- Carries the torch at the end of a welding robot's wrist and turns with it by ±205°, with the torch cable's coupling behind it.
- Datum: the front face, where the torch mount sits; distances run back.
- Torch mount: 40 mm spigot, 3 mm long; six M4 screws on a 49 mm circle, reaching 6 mm in; a 4 mm dowel on the same circle, 30° from a screw.
- The torch mount's neck, 30 mm across, runs through to the coupling, which begins 42 mm back. Beside the neck lies a 3 mm lead, its centre 17.3 mm from the axis.
- Front lip seal for a 58 mm shaft, at 2 to 6 mm. Rear lip seal for 45 mm, at 34.5 to 38.5 mm.
- Bearing 50 × 66 × 8, at 12 to 20 mm; its inner ring is 57 mm across.
- A gear with a 48 mm bore is pressed on at 20 to 33 mm.
- Load: 4 kg, 100 mm ahead; peak torque 7 N m.
- 1,200 a year, in grease and spatter.

The neighbours call for diameters that shrink toward the back: 58, 50, 48 and 45 mm. Bearing and gear can therefore be pushed on from the rear, one after the other. A 55 mm shoulder, 1 mm wide, meets the bearing's inner ring without touching the outer one.

The bore is 40 mm throughout. It centres the torch mount and leaves 5 mm round its neck, where the lead lies 1.2 mm clear of the bore. The thinnest wall, under the rear seal, is 2.5 mm, and 1.4 mm at its chamfered rear edge; it lies behind the gear and carries no drive torque.

The 58 mm collar is 11 mm long. The M4 threads are 7 mm deep, and they sit mid-wall with 2.5 mm of steel on either side, narrowing to 1.7 mm on the outside at the front face.

The piece is turned from tempered 42CrMo4 tube. At some 30 HRC this is too soft for the seal tracks: with spatter about, the lips would wear grooves into them. Both tracks are therefore induction-hardened to 55 HRC, 0.5 to 1 mm deep, before they are ground and before the holes are drilled. Seats and seal tracks are ground: 50.01 mm for the bearing, and 48.07 mm to grip the gear.

The other edges have chamfers of 0.3 mm. At the ends these would be too small to lift a seal's lip, which is some 1 mm tighter than its track: they take only 0.6 mm off the diameter. Each end therefore has a lead-in 1.5 mm long and 0.8 mm deep, which takes off 1.6 mm. The front one stops 0.5 mm short of its seal, and the rear one 1 mm. After grinding, the edges where they meet the tracks are polished round.

The model, in build123d:

```python
"""Spindle. z runs forward along its axis; the front face is at z = 146, and the rear end at z = 105."""

import math
from typing import NamedTuple
from build123d import *

WRIST_LONG = 146
STOCK = 3
LEAD_IN = 0.5
CORD_GROOVE = 3
RAMP_LONG, RAMP_ANGLE, RAMP_ROUND = 1.5, 20, 2  # lead-in of a bore that an O-ring enters, ISO 3601-2
PITCH = {3: 0.5, 4: 0.7, 5: 0.8, 6: 1, 8: 1.25, 10: 1.5, 12: 1.75, 16: 2}
MODULE = 1
BACKLASH = 0.06
PASSAGE = 40
TOOL_CIRCLE = 49
TOOL_DOWEL_ANGLE = 30
UP, DOWN, REAR, FRONT, FAR, NEAR = (Vector(*v) for v in ((0, 0, 1), (0, 0, -1), (1, 0, 0), (-1, 0, 0), (0, 1, 0), (0, -1, 0)))
ORIGIN = Vector(0, 0, 0)


def facing(way, point=ORIGIN):
    """The plane through a point that looks that way."""
    across = FAR if abs(way.X) > 0.9 else REAR
    return Plane(point, x_dir=across - way * way.dot(across), z_dir=way)


def at(way, point=ORIGIN, turn=0):
    """The place of a piece whose own z points that way."""
    return facing(way, point).location * Rot(0, 0, turn)


def outline(corners):
    """A sketch through corners (x, y), or (x, y, radius) where they are rounded."""
    with BuildSketch() as sketch:
        with BuildLine():
            Polyline([c[:2] for c in corners], close=True)
        make_face()
        for x, y, radius in (c for c in corners if len(c) == 3):
            fillet(sketch.vertices().sort_by_distance((x, y, 0))[0], radius)
    return sketch.sketch


def oblong(x0, x1, y0, y1, radius=0):
    return outline([(x, y, radius) if radius else (x, y) for x, y in ((x0, y0), (x1, y0), (x1, y1), (x0, y1))])


def pad(sketch, plane, high, draft=0.0, mode=Mode.ADD):
    """Extrudes a sketch from a plane; a negative height goes behind the plane."""
    way = plane.z_dir * math.copysign(1, high)
    faces = [f if f.normal_at().dot(way) > 0 else -f for f in (plane * sketch).faces()]
    return extrude(faces, abs(high), dir=way, taper=draft, mode=mode)


def turned(profile, plane=Plane.XY, mode=Mode.ADD):
    """Revolves a profile of (radius, height) about the plane's z."""
    revolve(plane.location * (Plane.XZ * outline(profile)), Axis(plane.origin, plane.z_dir), mode=mode)


def stepped(*steps, bore=0):
    """The profile of a shaft or sleeve, from steps of (diameter, from, to)."""
    return [(bore / 2, steps[0][1]), *((d / 2, z) for d, *ends in steps for z in ends), (bore / 2, steps[-1][2])]


def broken(profile, size=0.4):
    """The profile with its outer corners chamfered, as lead-ins."""
    points = [Vector(*p) for p in profile]
    sense = sum(a.cross(b).Z for a, b in zip(points, points[1:] + points[:1]))
    out = []
    for before, here, after in zip(points[-1:] + points, points, points[1:] + points[:1]):
        a, b = here - before, after - here
        if here.X and a.cross(b).Z * sense > 0 and abs(a.dot(b)) < 1e-6 and min(a.length, b.length) > 2.2 * size:
            out += [here - a.normalized() * size, here + b.normalized() * size]
        else:
            out.append(here)
    return [(round(p.X, 4), round(p.Y, 4)) for p in out]


def circle_of(way, centre, diameter, count, first=0.0):
    """Points on a bolt circle."""
    turns = [math.radians(first + 360 * k / count) for k in range(count)]
    return [facing(way, centre).from_local_coords((diameter / 2 * math.cos(t), diameter / 2 * math.sin(t), 0)) for t in turns]


class Holes(NamedTuple):
    """Like holes: "drill", "blind" (with the drill's point), "tap", "ream", "sink" (flat-bottomed), "bore" (with a ramp for an O-ring), "seat" (bored, with a lead-in) or "groove" (for an O-ring in a face).
    way points out of the metal; above is how far metal may stand over the points."""
    kind: str
    way: Vector
    points: list
    d: float
    depth: float
    above: float = 0

    def places(self, lift=0.0):
        return [at(self.way, Vector(p) + self.way * lift) for p in self.points]

    def profile(self):
        r = self.d / 2
        if self.kind == "tap":  # the tap drill goes three pitches deeper
            return stepped((self.d - PITCH[self.d], -self.depth - 3 * PITCH[self.d], -self.depth), (self.d, -self.depth, self.above))
        if self.kind == "groove":
            return stepped((self.d + CORD_GROOVE, -self.depth, 0), bore=self.d - CORD_GROOVE)
        if self.kind == "blind":
            return [(0, -self.depth - 0.3 * self.d), (r, -self.depth), (r, self.above), (0, self.above)]
        if self.kind == "bore":
            return [(0, -self.depth), (r, -self.depth), (r, -RAMP_LONG, RAMP_ROUND), (r + RAMP_LONG * math.tan(math.radians(RAMP_ANGLE)), 0), (0, 0)]
        if self.kind == "seat":
            return [(0, -self.depth), (r, -self.depth), (r, -LEAD_IN), (r + LEAD_IN, 0), (0, 0)]
        return stepped((self.d, -self.depth, self.above))

    def threads(self):
        return [{"male": False, "d": self.d, "pitch": PITCH[self.d], "from": Vector(p), "to": Vector(p) - self.way * self.depth} for p in self.points]


class Flat(NamedTuple):
    """A milled face or pocket: all that stands over it, within wide x long, is cut away."""
    way: Vector
    centre: tuple
    wide: float
    long: float
    above: float = 2 * STOCK
    corner: float = 10.5


def machine(cuts):
    """Cuts faces and holes into the piece that is being built, in their order."""
    for cut in cuts:
        if isinstance(cut, Flat):
            pad(oblong(-cut.wide / 2, cut.wide / 2, -cut.long / 2, cut.long / 2, cut.corner), facing(cut.way, cut.centre), cut.above, mode=Mode.SUBTRACT)
        else:
            hole = Solid.revolve((Plane.XZ * outline(cut.profile())).face(), 360, Axis.Z)
            add([place * hole for place in cut.places()], mode=Mode.SUBTRACT)


def gear_outline(teeth, backlash):
    """Involute teeth of 20 degrees, the first one on +x."""
    pitch_r = MODULE * teeth / 2
    base_r, tip_r, root_r = pitch_r * math.cos(math.radians(20)), pitch_r + MODULE, pitch_r - 1.25 * MODULE
    unrolled = lambda r: math.tan(math.acos(min(base_r / r, 1))) - math.acos(min(base_r / r, 1))
    half = lambda r: (math.pi * MODULE / 2 - backlash) / (2 * pitch_r) + unrolled(pitch_r) - unrolled(r)
    spot = lambda r, k, side: Vector(r, 0).rotate(Axis.Z, 360 * k / teeth + side * math.degrees(half(r)))
    edges = []
    for k in range(teeth):
        edges += [Edge.make_three_point_arc(*(spot(r, k, -1) for r in (root_r, pitch_r, tip_r))), Edge.make_line(spot(tip_r, k, -1), spot(tip_r, k, 1)),
                  Edge.make_three_point_arc(*(spot(r, k, 1) for r in (tip_r, pitch_r, root_r))), Edge.make_line(spot(root_r, k, 1), spot(root_r, k + 1, -1))]
    return Sketch([Face(Wire(edges))])


SEAL_RAMP_LONG, SEAL_RAMP_DEEP = 1.5, 0.8  # lead-ins that lift the seals' lips onto their tracks
SPINDLE_STEPS = [(45, 105 + SEAL_RAMP_LONG, 113), (48.07, 113, 126), (50.01, 126, 134), (55, 134, 135), (58, 135, WRIST_LONG - SEAL_RAMP_LONG)]  # the tracks, 45 and 58, are induction-hardened to 55 HRC
SPINDLE = broken([(PASSAGE / 2, 105), (45 / 2 - SEAL_RAMP_DEEP, 105), *stepped(*SPINDLE_STEPS)[1:-1],
                  (58 / 2 - SEAL_RAMP_DEEP, WRIST_LONG), (PASSAGE / 2, WRIST_LONG)], 0.3)
TOOL_TAPS = Holes("tap", UP, circle_of(UP, (0, 0, WRIST_LONG), TOOL_CIRCLE, 6), 4, 7)  # the tool flange
TOOL_DOWEL = Holes("ream", UP, circle_of(UP, (0, 0, WRIST_LONG), TOOL_CIRCLE, 1, TOOL_DOWEL_ANGLE), 4, 5)
profile = SPINDLE
holes = [TOOL_TAPS, TOOL_DOWEL]
teeth = 0
backlash = BACKLASH

with BuildPart() as piece:
    turned(profile)
    if teeth:
        pad(gear_outline(teeth, backlash), Plane.XY.offset(profile[0][1] - 2), 30, mode=Mode.INTERSECT)
    machine(holes)

result = piece.part
```
